A touchscreen sits below the curved face of a benchtop instrument's console, and we need the frame that joins the two. Sizes are in mm from the middle of the console's window, on its outer surface.

The console is a 2.5 shell, curved front to back at a radius of 480, with a window 114 wide and 101 high. The display is 105.5 x 67.2 x 6, centred, with its glass 6 below the surface; its active area is 95 x 54. Foam tape, 1 thick when squeezed, goes between frame and glass.

A plate behind the display is drawn up by M3 screws at x ±40, y ±37.7 and also bears on the console. It must not crush the display.

Fingers press with up to 10 N and must reach the screen's edges; so must a cloth with 70% ethanol. Plan for 1,500 a year.

The frame is injection moulded in ABS, since one piece has to combine a curved flange, a sloping opening and the display's seats.

The flange is 119 x 108 mm and 2 mm thick. It follows the console's arc and overlaps the window by 2.5 mm at the sides and 3.5 mm above and below. Behind it, a 113 x 100 mm step enters the window with 0.5 mm of clearance.

The opening slopes from about 107 x 84 mm at the surface to 96 x 55 mm, so finger and cloth reach the edges and the active area shows with 0.5 mm around it. The back face lies 5 mm deep, which leaves 1 mm for the foam.

Four bosses, bored for M3 inserts, end 12 mm deep, level with the display's back. The plate lands on them and can't crush the display. Together with four slim posts they also locate it. Pockets thin the sides, but the wall isn't even yet. Against the flange's 2 mm, it is still about 4 mm thick above and below the opening, about 5 mm beside the posts and nearly 4 mm between the pockets and the opening, so sink marks can show in front. Before the mould is made, these places must be hollowed from behind to leave about 2.5 mm, clear of the bosses, the posts and the foam. At the sides, where the back face is only 4.5 mm wide, the foam must be cut to 2 mm wide to make room for this.

The model, in CadQuery:

```python
"""Bezel."""

import cadquery as cq

DRAFT = 1
WIDTH = 360
ARC_R = 480
BEZEL, WINDOW, ACTIVE = (119, 108), (113, 100), (96, 55)
DISPLAY_FACE = -6
DISPLAY_BACK = -12
BEZEL_BOSSES = [(x, y) for x in (-40, 40) for y in (-37.7, 37.7)]  # with the posts they locate the display
BEZEL_POSTS = [(x, y) for x in (-54.4, 54.4) for y in (-28, 28)]


def rounded(size, r, z):
    """A rectangle with round corners at a height."""
    return cq.Sketch().rect(*size).vertices().fillet(r).reset().moved(cq.Location((0, 0, z)))


def drafted(size, zs, taper=DRAFT, r=1):
    """A block that narrows from the first height to the second."""
    return cq.Workplane("XY").placeSketch(rounded(size, r, zs[0])).extrude(zs[1] - zs[0], taper=taper)


def cones(points, z, bottom, top, height):
    """Upright cones that stand at a height."""
    cone = cq.Solid.makeCone(bottom, top, height)
    return (
        cq.Workplane("XY", origin=(0, 0, z))
        .pushPoints(points)
        .eachpoint(lambda place: cone.moved(place), useLocalCoordinates=True)
    )


def under_arc(inset):
    """All that lies under the console's arc, less an inset."""
    return cq.Workplane("YZ", origin=(0, 0, -ARC_R)).circle(ARC_R - inset).extrude(WIDTH, both=True)


def funnel():
    """The hollow of the bezel."""
    return (
        cq.Workplane("XY")
        .placeSketch(rounded((108, 106), 1.5, 2.5), rounded(ACTIVE, 1.5, -3))
        .loft()
        .union(drafted(ACTIVE, (-3, DISPLAY_FACE + 1), 0, 1.5))
    )


bezel = drafted(BEZEL, (-4, 3), DRAFT, 3).cut(under_arc(0))
bezel = bezel.union(drafted(WINDOW, (1, -3), DRAFT, 2))
bezel = bezel.union(
    cq.Workplane("XY")
    .placeSketch(
        rounded((WINDOW[0] - 1, WINDOW[1] - 1), 2, -3),
        rounded((105, 68), 2, DISPLAY_FACE + 1),
    )
    .loft()
)
bezel = bezel.intersect(under_arc(-2))

bezel = bezel.union(cones(BEZEL_BOSSES, DISPLAY_BACK, 3.8, 4, 9))
bezel = bezel.cut(
    cq.Workplane("XY", origin=(0, 0, DISPLAY_BACK)).pushPoints(BEZEL_BOSSES).circle(4 / 2).extrude(4)
)
bezel = bezel.cut(cones(BEZEL_BOSSES, DISPLAY_BACK + 4, 2, 1.9, 4.5))
bezel = bezel.cut(funnel())

for x in (-53.6, 53.6):  # cored out
    bezel = bezel.cut(
        cq.Workplane("XY", origin=(x, 0, DISPLAY_FACE)).rect(2.6, 46).extrude(-1.3 - DISPLAY_FACE, taper=3)
    )

bezel = bezel.union(cones(BEZEL_POSTS, DISPLAY_FACE - 4, 1.4, 1.6, 7.5))

result = bezel
```
